This body holds the two live ends of a 15 kV outdoor fuse apart and off its earthed mount; 30,000 are needed a year. Measured from its middle, L-shaped steel inserts of 16 mm rod stand on the upright axis, with 22 mm anchor heads ending 83.5 mm up and 92 mm down. They bend at 24 mm radius into arms that leave forward at 129.5 mm up and 138 mm down, widening to 27 mm at 38 mm out. A 17 mm earthed insert enters level from the rear, its 22 x 9 mm end reaching 10 mm past the axis. All are cemented, with at least 2 mm of cement. A live strap, 30 mm wide, rises 28 mm ahead of the axis from 137 mm up, and a plate at 139 to 141 mm leaves a 77 mm circle. Creepage to the earthed insert must be 230 mm nominal. The contact spring bends the body with 16 N·m. It stands in rain, frost and sun.

Creepage, weather and bending all suit glazed porcelain, turned green from an extruded blank, then bored, notched and fired. Six sheds of 90 mm at 19 mm pitch and two of 78 mm lengthen the surface; the estimated 231 mm is to be measured on fired bodies.

The core is 59 mm. Around a 32 mm end cavity, 16 N·m gives about 1 MPa even at the grooves. The cavities are 66 mm deep, which leaves 3.5 mm below the upper anchor. The side cavity is 28 mm wide, 3 mm clear of the insert's flat end on each side. Two off-centre grooves in each cavity lock the cement against pull and twist.

An arched notch, 35 mm wide and 28 mm deep, lets each arm out and clears the 30 mm strap. It is glazed and stays free of cement, so it counts as creepage. The turned roots and edges are rounded. The rims of the notches and cavities are drawn sharp; those of the notches must be rounded to about 1 mm before glazing, or the glaze runs thin there and the edge chips. Firing scatter of about 3% is taken up by the cement.

CAD program (CadQuery, mm):

```python
"""Insulator."""

import cadquery as cq

INSULATOR_L = 292
BAND = [(41.5, 27), (32, 32), (32, 39)]
SHED_R, CORE_R, SHED_FIRST, SHED_PITCH, SHEDS = 45, 29.5, 43.5, 19, 3
SHED_TIP, SHED_ROOT, SHED_FILLET, ROOT_FILLET = 4, 10, 2.2, 4
END = [(CORE_R, 95), (39, 99), (39, 103), (32, 106), (32, 111), (38.5, 116), (36.5, INSULATOR_L / 2)]
END_FILLET = 8
CAVITY_D, END_CAVITY_DEPTH, SIDE_CAVITY_D, SIDE_CAVITY_FLOOR = 32, 66, 28, 14
MOUTH_D = 36
MOUTH_DEPTH = 29
NOTCH_W = 35
NOTCH_DEPTH = 28
KEY_R, KEY_OFFSET, KEY_HEIGHTS = 2.5, 1, (5, 21)


def near(points):
    return lambda v: any(abs(v.X - x) < 1e-4 and abs(v.Y - y) < 1e-4 for x, y in points)


def cavity(diameter, depth):
    """Rises from its floor; two grooves, off centre either way, key the cement against pull and twist."""
    room = cq.Workplane("XY").circle(diameter / 2).extrude(depth)
    for side, z in zip((-1, 1), KEY_HEIGHTS):
        room = room.union(cq.Workplane(obj=cq.Solid.makeTorus(diameter / 2, KEY_R, cq.Vector(side * KEY_OFFSET, 0, z))))
    return room


half = list(BAND)
for k in range(SHEDS):
    z = SHED_FIRST + k * SHED_PITCH
    half += [(CORE_R, z - SHED_ROOT / 2), (SHED_R, z - SHED_TIP / 2), (SHED_R, z + SHED_TIP / 2), (CORE_R, z + SHED_ROOT / 2)][k == 0:]
half += END
roots = [point for point in half if point[0] <= BAND[1][0]]
tips = [point for point in half[1:-1] if point not in roots]

profile = (
    cq.Sketch()
    .polygon([(0, 0), (BAND[0][0], 0), *half, (0, INSULATOR_L / 2), (0, 0)])
    .vertices().filter(near(roots)).fillet(ROOT_FILLET).reset()
    .vertices().filter(near(tips)).fillet(SHED_FILLET).reset()
    .vertices().filter(near([half[0], half[-1]])).fillet(END_FILLET).reset()
)
body = cq.Workplane("XZ").placeSketch(profile).revolve(360, (0, 0, 0), (0, 1, 0))

body = body.cut(cavity(CAVITY_D, END_CAVITY_DEPTH).translate((0, 0, INSULATOR_L / 2 - END_CAVITY_DEPTH)))
mouth = cq.Workplane("XY", origin=(0, 0, INSULATOR_L / 2)).circle(MOUTH_D / 2).extrude(-MOUTH_DEPTH)
body = body.cut(mouth)

# the arched notch is glazed and free of cement, as part of the creepage path
notch = (
    cq.Workplane("YZ", origin=(0, 0, INSULATOR_L / 2))
    .slot2D(2 * NOTCH_DEPTH, NOTCH_W, 90)
    .extrude(SHED_R)
)
body = body.cut(notch)
body = body.union(body.mirror("XY"))

side_cavity = (
    cavity(SIDE_CAVITY_D, 2 * SHED_R)
    .rotate((0, 0, 0), (0, 1, 0), -90)
    .translate((SIDE_CAVITY_FLOOR, 0, 0))
)
result = body.cut(side_cavity)
```
